- Bare fingers pinch this part to lift the lid off a pot of boiling water.
- Datum: the lid's upper face at the centre of its slot.
- Lid: titanium sheet, 0.38 mm thick, about 20 g. The slot is 12.2 x 3.2 mm with 0.9 mm corner radii. It lies in the flat floor of a round recess, 1.7 mm deep and 38 mm across at the floor.
- Fitting: by hand, from below, with no other piece. It must then stay upright and not drop through.
- Room: packed gas canisters come to within 8.5 mm below the datum. Above, the part must give way in a full pack and recover.
- Load: a 15 N pull straight up with the lid held down.
- Steam at 100 °C, food contact, frost.
- Quantity: 30,000 a year.

The part must stay cool to the fingers, bend in a pack and stand steam. Food-grade silicone does all three, and it can be buttoned into the slot without a fastener.

The blade is 12 mm wide, 3 mm thick and 16 mm high, with a round top and a raised grip bump on each face. Apart from the bumps, which squeeze through, it passes the slot with 0.1 mm a side. Behind it, a collar ramps out by 0.6 mm, squeezes through and springs out to overlap the slot by 0.5 mm all round. The neck fills the slot.

Below lies a foot of 16 x 7 mm, 1.5 mm thick, which overlaps the slot by at least 1.6 mm. A 15 N pull puts 15 / (12.2 × 3.2) = 0.4 MPa into the neck. Whether the foot folds through first needs a test.

It is compression-moulded, with the parting in the blade's middle plane so that the neck and bumps leave the mould freely.

The model, in FreeCAD:

```python
"""Lid tab. Silicone blade; its collar and foot grip the lid between them. The origin lies on the lid."""

import FreeCAD as App
import Part
from FreeCAD import Vector

SHEET = 0.38  # pot and lid
SLOT_PLAY = 0.1  # a side, round the tab's blade
TAB_W, TAB_H = 12, 16
TAB_T = 3
TAB_EDGE_R = 0.8
BUMP_W, BUMP_H, BUMP_Z = 4, 2.4, 8
BUMP_RISE, BUMP_R = 0.4, 0.3
COLLAR_OUT, COLLAR_H = 0.6, 1.5  # a ramp from the blade, all round
FOOT_L, FOOT_W, FOOT_H = 16, 7, 1.5
SLOT_L, SLOT_W, SLOT_R = TAB_W + 2 * SLOT_PLAY, TAB_T + 2 * SLOT_PLAY, TAB_EDGE_R + SLOT_PLAY


def rounded_rect(length, width, radius, z=0):
    x, y = length / 2 - radius, width / 2 - radius
    centres = [(x, y), (-x, y), (-x, -y), (x, -y)]
    arcs = [
        Part.makeCircle(radius, Vector(cx, cy, z), Vector(0, 0, 1), 90 * i, 90 * (i + 1))
        for i, (cx, cy) in enumerate(centres)
    ]
    edges = []
    for arc, following in zip(arcs, arcs[1:] + arcs[:1]):
        start = arc.valueAt(arc.LastParameter)
        end = following.valueAt(following.FirstParameter)
        edges += [arc, Part.makeLine(start, end)]
    return Part.Wire(edges)


def slot(length, width):
    x, r = (length - width) / 2, width / 2
    outline = [
        Part.LineSegment(Vector(-x, -r, 0), Vector(x, -r, 0)),
        Part.Arc(Vector(x, -r, 0), Vector(x + r, 0, 0), Vector(x, r, 0)),
        Part.LineSegment(Vector(x, r, 0), Vector(-x, r, 0)),
        Part.Arc(Vector(-x, r, 0), Vector(-x - r, 0, 0), Vector(-x, -r, 0)),
    ]
    return Part.Wire([piece.toShape() for piece in outline])


# Blade
y = -TAB_T / 2
shoulder = TAB_H - TAB_W / 2
bottom_left, bottom_right = Vector(-TAB_W / 2, y, 0), Vector(TAB_W / 2, y, 0)
top_left, top_right = Vector(-TAB_W / 2, y, shoulder), Vector(TAB_W / 2, y, shoulder)
outline = [
    Part.LineSegment(bottom_left, bottom_right),
    Part.LineSegment(bottom_right, top_right),
    Part.Arc(top_right, Vector(0, y, TAB_H), top_left),
    Part.LineSegment(top_left, bottom_left),
]
blade = Part.Face(Part.Wire([piece.toShape() for piece in outline])).extrude(Vector(0, TAB_T, 0))
blade_edges = [
    e
    for e in blade.Edges
    if abs(abs(e.CenterOfMass.y) - TAB_T / 2) < 1e-6 and e.CenterOfMass.z > 1e-6
]
blade = blade.makeFillet(TAB_EDGE_R, blade_edges)

# Grip bump
bump_y = TAB_T / 2 + BUMP_RISE
bump_face = Part.Face(slot(BUMP_W, BUMP_H))
bump_face.rotate(Vector(0, 0, 0), Vector(1, 0, 0), 90)
bump_face.translate(Vector(0, bump_y, BUMP_Z))
bump = bump_face.extrude(Vector(0, -2 * bump_y, 0))
bump_edges = [e for e in bump.Edges if abs(abs(e.CenterOfMass.y) - bump_y) < 1e-6]
bump = bump.makeFillet(BUMP_R, bump_edges)

# Collar; it starts flush with the blade and so leads itself through the slot
collar = Part.makeLoft(
    [
        rounded_rect(TAB_W + 2 * COLLAR_OUT, TAB_T + 2 * COLLAR_OUT, TAB_EDGE_R + COLLAR_OUT),
        rounded_rect(TAB_W, TAB_T, TAB_EDGE_R, COLLAR_H),
    ],
    True,  # solid
    True,  # ruled
)

# Neck, which fills the slot without pressing on its edge, and foot
neck = Part.Face(rounded_rect(SLOT_L, SLOT_W, SLOT_R)).extrude(Vector(0, 0, -SHEET))
foot_face = Part.Face(slot(FOOT_L, FOOT_W))
foot_face.translate(Vector(0, 0, -SHEET))
foot = foot_face.extrude(Vector(0, 0, -FOOT_H))
foot_edges = [e for e in foot.Edges if abs(e.CenterOfMass.z + SHEET + FOOT_H) < 1e-6]
foot = foot.makeFillet(TAB_EDGE_R, foot_edges)

result = blade.fuse(bump).fuse(collar).fuse(neck).fuse(foot).removeSplitter()
Part.show(result)
```
